Design the plate that joins a column to the bridge of a large spray gantry. Datum: the column's axis, x along the bridge, y across it.

Below is a hollow post, 300 in x by 400 in y, with upright brackets welded to it. Four run out in y at x = ±114 and end at y = ±580. Four run out in x at y = ±164 and end at x = ±340. All are 12 thick and end level with the post's top. A 10 mm plate, 216 wide, also lies on each y face.

Above is the bridge's flat floor, 1,200 wide, with M20 threads at x = -250, 0 and 250, y = ±555. The bridge's walls stand at y = ±494.

The worst load is 40 kN down, with 13 kN m tipping across the bridge and 2.5 kN along it. Indoors, dry. Four a year.

The bridge's walls stand almost 300 mm outside the post, so this plate spreads their load onto the brackets and the post. It measures 700 x 1,200 mm. That covers the brackets' ends with 10 mm to spare in x and 20 mm in y, which leaves room for the welds.

Tipping is held by the two rows of bolts: 13 kN m / 1.11 m = 11.7 kN per row of three, little for M20. The six holes are 22 mm, so the bridge can be shifted by a millimetre before the bolts are tightened.

I use S355, which welds readily to the post, 30 mm thick. It is flame cut from plate and drilled in a jig, so that all four heads match the bridge's threads. The edges are broken by 0.3 mm for the paint, which goes on after welding.

The part in CadQuery (millimetres):

```python
"""Column head."""

import cadquery as cq

CLEAR = {3: 3.4, 4: 4.5, 5: 5.5, 6: 6.6, 8: 9, 10: 11, 12: 13.5, 16: 17.5, 20: 22, 24: 25}
EDGE_BREAK = 0.3  # the open edges of the large plates are dressed with a hand beveller, as no barrel takes them
SLAB = 30  # flame-cut plates
HEAD_X, HEAD_Y = 700, 1200
HEAD_BOLTS = [(x, y) for x in (-250, 0, 250) for y in (-555, 555)]


def break_edges(plate):
    """Chamfers outline and openings on both faces of a plate that lies on z = 0."""
    return plate.faces("<Z or >Z").edges().chamfer(EDGE_BREAK)


head = cq.Workplane("XY").box(HEAD_X, HEAD_Y, SLAB, centered=(True, True, False))
head = break_edges(head)
head = (
    head.faces(">Z")
    .workplane(origin=(0, 0, SLAB))
    .pushPoints(HEAD_BOLTS)
    .hole(CLEAR[20])
)

result = head
```
